Behind a sloping steel control panel, a circuit board has to sit directly over a numeric readout. From the readout's centre on the panel's rear face, the readout's flange is 62 × 33 mm and its body stands 11 mm back, with a lead leaving it.

The board is 100 × 60 mm, with M3 holes on 90 × 50 mm, and needs at least 6 mm of air under it. A switch body begins 114 mm to one side. The panel's front must show no fasteners. The space is closed and warm, and the load is only the board and its plugs. We use 600 a year.

The readout and the board want the same patch of panel, so the support has to be a bridge. A hat section does this with four folds in one piece of 1 mm 304, which can be welded to the back of the panel and leaves no screw heads in front.

Inside, the hat is 116 mm wide and 23 mm high. That passes over the readout with 12 mm left for its lead. The roof is 66 mm long, just more than the 60 mm board. Feet of 15 mm on each side give room for the welds and end 73 mm from the centre, 41 mm short of the switch.

Four 4.2 mm holes on 90 × 50 mm take M3 clinch standoffs 8 mm long. They leave 7 mm of air above the roof, and the board can be screwed on from behind with one hand.

CAD program (build123d, mm):

```python
"""Board tray. Bridges the readout and carries the control board; z points into the cabinet."""

from math import radians, sin, tan
from build123d import *

BEND_R = 1.0
FASCIA_T = 1.0
TRAY_W = 116
TRAY_H = 66
TRAY_DEPTH = 24
BOARD_HOLES = (90, 50)


def edges_through(points, closed):
    """Lines through (x, y) or (x, y, size): a positive size rounds the corner, a negative one chamfers it."""
    spots, count, ends = [Vector(*p[:2]) for p in points], len(points), []
    for i, point in enumerate(points):
        size = point[2] if len(point) > 2 else 0
        if not size:
            ends.append((spots[i], None, spots[i]))
            continue
        back, on = (spots[i - 1] - spots[i]).normalized(), (spots[(i + 1) % count] - spots[i]).normalized()
        half = radians(back.get_angle(on)) / 2
        reach = size / tan(half) if size > 0 else -size
        crown = spots[i] + (back + on).normalized() * (size / sin(half) - size) if size > 0 else None
        ends.append((spots[i] + back * reach, crown, spots[i] + on * reach))
    edges = []
    for i, (start, crown, end) in enumerate(ends):
        if (end - start).length > 1e-6:
            edges.append(Edge.make_line(start, end) if crown is None else Edge.make_three_point_arc(start, crown, end))
        following = ends[(i + 1) % count][0]
        if (closed or i < count - 1) and (following - end).length > 1e-6:
            edges.append(Edge.make_line(end, following))
    return edges


def outline(points, plane=Plane.XY):
    """A face within the corners given, which looks along the plane's normal."""
    area = sum(a[0] * b[1] - b[0] * a[1] for a, b in zip(points, [*points[1:], points[0]]))
    return plane * Face(Wire(edges_through(points if area > 0 else points[::-1], True)))


def beside(points, gap):
    """The line that runs at a gap to the left of the one given."""
    spots = [Vector(*p[:2]) for p in points]
    lefts = [Vector(a.Y - b.Y, b.X - a.X).normalized() for a, b in zip(spots, spots[1:])]
    moved = [p + (a + b) * (gap / (1 + a.dot(b))) for p, a, b in zip(spots, [lefts[0], *lefts], [*lefts, lefts[-1]])]
    return [(p.X, p.Y) for p in moved]


def sheet_sides(points, thickness, radius):
    """Both faces of a folded sheet, with the metal to the left of the line; a third number is that fold's own inner radius."""
    near, far = [p[:2] for p in points], beside(points, thickness)
    for i in range(1, len(points) - 1):
        a, b, c = (Vector(*p[:2]) for p in points[i - 1:i + 2])
        inner, left = points[i][2] if len(points[i]) > 2 else radius, (b - a).cross(c - b).Z > 0
        near[i], far[i] = (*near[i], inner + thickness * left), (*far[i], inner + thickness * (not left))
    return near, far


def folded(points, thickness, radius, plane=Plane.XY):
    """The section of a folded sheet."""
    near, far = sheet_sides(points, thickness, radius)
    return outline(near + far[::-1], plane)


w, h = TRAY_W / 2, TRAY_DEPTH - FASCIA_T
with BuildPart() as tray:
    extrude(folded([(-w - 15, 0), (-w, 0), (-w, h), (w, h), (w, 0), (w + 15, 0)], FASCIA_T, BEND_R, Plane.XZ), TRAY_H / 2, both=True)
    with GridLocations(*BOARD_HOLES, 2, 2):
        Hole(4.2 / 2)

result = tray.part
```
